Two upright columns carry the beam, guide rails and handles of a benchtop ellipsometer. Heights below are from the column's foot, which stands 50 mm above the bench. All side screws lie 20 mm off a face's centre line.

- Under the foot: a sole with M8 screws at (±20, ±20) that enter 18 mm.
- Both sides: shoe cheeks, M8 at height 48.
- Inner side: the beam's end, 40 × 160 mm, from 283 to 443 and flush with the column's back; its brackets take M8 at 303 and 423.
- Front: a round guide rail, M5 at 139, 242 and 345. It must stand upright and be adjustable before tightening.
- Outer side: a carrying handle, M6 at 207 and 399, pulled up with 450 N.
- Back: M4 cable clamps.

The instrument may stand 730 mm high. One design fits left and right; the yearly need is 60.

Every face of this column takes screws, and the guide rail must be adjustable. An 80 × 80 mm extruded profile with 8 mm slots, two to a face at ±20 mm, does both: nuts slide to any height, and no side hole has to be drilled. The four faces are alike, so the same piece serves left and right.

The column is 6063-T6, left as plain aluminium and sawn to 484 mm. That takes it 41 mm past the top of the beam.

Both ends are milled square after sawing, because the foot sets the column upright. An error of 0.1 mm across the 80 mm foot would lean the top by 484 × 0.1 / 80 = 0.6 mm.

The profile's four cores, 6.8 mm wide, are the right size for tapping M8. They are threaded 20 mm deep at the foot for screws that enter 18 mm. A straight 450 N lift, shared evenly, is 113 N a screw. The handle's bar stands 84.5 mm outside the column's axis, which can add up to 450 × 84.5 / (2 × 40) = 475 N to each outer one.

The model, in CadQuery:

```python
"""Column."""

import math
import cadquery as cq

PITCH = 1.25  # M8
GRID, SLOT_W, SLOT_LIP, SLOT_DEEP, SLOT_ROOM, CORE_D, PROFILE_R = 40, 8, 4.5, 12.2, 20, 6.8, 4
SLOT_HALF = [(SLOT_W / 2 + 0.6, 0), (SLOT_W / 2, -0.6), (SLOT_W / 2, -SLOT_LIP), (SLOT_ROOM / 2, -SLOT_LIP), (SLOT_ROOM / 2, -6.5), (4.3, -SLOT_DEEP)]
CORNER_VOID, CORNER_VOID_IN = 6, 5.5


def mirrored(half):
    """An outline from its right half."""
    return half + [(-x, y) for x, y in reversed(half) if x]


COLUMN = 80
COLUMN_L = 484
COLUMN_VOID = [(7.5, 36.5), (7.5, 32.5), (13.5, 26.5), (13.5, 17), (17, 13.5), (26.5, 13.5), (32.5, 7.5), (36.5, 7.5)]  # a quarter
SOLE_T = 12
SCREW_D, SCREW_L = 8, 30
# From the head's seat to the end of a blind thread, a pitch and a half past the screw's tip.
THREAD_DEPTH = SCREW_L + math.ceil(3 * PITCH) / 2

column = cq.Workplane("XY").rect(COLUMN, COLUMN).extrude(COLUMN_L).edges("|Z").fillet(PROFILE_R)

slot = cq.Workplane("XY").polyline(mirrored(SLOT_HALF)).close().extrude(COLUMN_L)
for x in (-GRID / 2, GRID / 2):
    for angle in (0, 90, 180, 270):
        column = column.cut(slot.translate((x, COLUMN / 2, 0)).rotate((0, 0, 0), (0, 0, 1), angle))

corner_spacing = COLUMN - 2 * CORNER_VOID_IN
corner_voids = (
    cq.Workplane("XY")
    .rarray(corner_spacing, corner_spacing, 2, 2)
    .rect(CORNER_VOID, CORNER_VOID)
    .extrude(COLUMN_L)
    .edges("|Z")
    .fillet(1.5)
)
column = column.cut(corner_voids)

void = (
    cq.Workplane("XY")
    .polyline(mirrored(COLUMN_VOID + [(x, -y) for x, y in reversed(COLUMN_VOID)]))
    .close()
    .extrude(COLUMN_L)
)
column = column.cut(void)

# The cores, tapped from below for the sole's screws
column = (
    column.faces("<Z")
    .workplane(origin=(0, 0, 0))
    .rarray(GRID, GRID, 2, 2)
    .cboreHole(CORE_D, SCREW_D, THREAD_DEPTH - SOLE_T)
)

result = column
```
